A drone's round skid may land on top of an arm drive instead of on the charging pad beside it. The drive needs a cover that also guides the skid down. Zero is on the drive's pivot axis, in the middle of its arm; y runs toward the motor and z is up.

- Covers a block 44 mm wide and a motor 40 mm wide, from y = 10 to 57 mm and up to z = 20 mm. The block's upper corners are rounded by 6 mm.
- The arm sweeps past within y = ±8 mm.
- Stands on a plate at z = -41 mm, with two M3 threads at x = ±7, y = 66 mm.
- The seated skid, 18 mm across, runs along y with its centre at x = 44, z = -20 mm. Allow it 2 mm of side play.
- Keeps clear of the pad, which begins at x = 33 mm with its top at z = -29 mm, and of the insulator under it, which begins at x = 29 mm with its top at z = -33 mm.
- The arm pushes a skid across from the -x side. About 26 N rests on the cover, with knocks of three times that.
- Sun, rain and frost; 40 a year.

The top has to be a slide, so the roof falls 25 degrees toward the pad, from 43 mm above the pivot to 23 mm. At the low edge a steep nose takes over and ends at x = 33 mm. The seated skid's side is at 35 mm, which gives the 2 mm of play and drops the skid on the middle of its pad.

Sloped outside and square inside, the shape suits sintered PA12: no mould, no draft, and a roof that can be solid where skids land. The cavity is 45 mm wide and 20.5 mm high over the pivot, 0.5 mm clear of the block. Walls are 2 mm. The open end starts at y = 10.2 mm, so the arm passes with 2.2 mm to spare.

The upper corners are rounded by 4 mm before the end edges are bevelled by 1 mm. A tab 4 mm thick behind the motor takes the two M3 screws, where a driver reaches them from above.

The model, in CadQuery:

```python
"""Left hood."""

import math
import cadquery as cq

CLEAR = {3: 3.4, 4: 4.5, 5: 5.5, 6: 6.6}  # clearance holes
PIVOT_X = 266
PIVOT_H = 45
DECK_ARM_W = 16
BUSH_FLANGE = 1
END_PLAY = 0.2
DRIVE_PLATE_T = 4
FORK_GAP = DECK_ARM_W / 2 + END_PLAY + BUSH_FLANGE
FORK_FOOT = DRIVE_PLATE_T - PIVOT_H
FORK_TOP = 20
CHEEK_W = 44
CHEEK_T = 15
GEAR_L = 58
GEAR_T = 33
HOOD_SCREWS, HOOD_TAB_T, HOOD_WALL, HOOD_RAMP, HOOD_BEVEL = [(-7, 66), (7, 66)], 4, 2, 25, 1
SKID_X, SKID_PLAY, NOSE_Z = 222, 2, (-32, -27, -16)
SKID_D = 18


def make_right_hood():
    """Covers cheek and gearmotor. The closing arm pushes a skid over the roof, and the steep nose drops it on the middle of its pad."""
    half, eave, nose = CHEEK_W / 2 + 0.5 + HOOD_WALL, FORK_TOP + 0.5 + HOOD_WALL, SKID_X + SKID_D / 2 + SKID_PLAY - PIVOT_X
    mouth, room = (0, FORK_GAP + 1, 0), CHEEK_T + GEAR_T
    hood = (
        cq.Workplane("XZ", origin=mouth)
        .polyline([(-half, FORK_FOOT), (half, FORK_FOOT), (half, eave + 2 * half * math.tan(math.radians(HOOD_RAMP))), (-half, eave),
                   (nose, NOSE_Z[2]), (nose, NOSE_Z[1]), (-half, NOSE_Z[0])])
        .close()
        .extrude(-room - HOOD_WALL)
        .edges("|Y").filter(lambda e: e.Center().z > 0).fillet(4)
        .faces("|Y").edges().filter(lambda e: e.Center().z > FORK_FOOT + 1).chamfer(HOOD_BEVEL)
    )
    cavity = (
        cq.Workplane("XZ", origin=mouth)
        .center(0, FORK_TOP + 0.5 - GEAR_L)
        .rect(CHEEK_W + 1, 2 * GEAR_L)
        .extrude(-room)
        .edges("|Y").fillet(6)
    )
    tab = (
        cq.Workplane("XY", origin=(0, 0, FORK_FOOT))
        .center(0, HOOD_SCREWS[0][1] - 1)
        .rect(26, 12)
        .extrude(HOOD_TAB_T)
        .edges("|Z").fillet(1)
        .faces(">Z").workplane(origin=(0, 0, 0))
        .pushPoints(HOOD_SCREWS)
        .hole(CLEAR[3])
    )
    return hood.cut(cavity).union(tab)


result = make_right_hood().mirror("YZ")
```
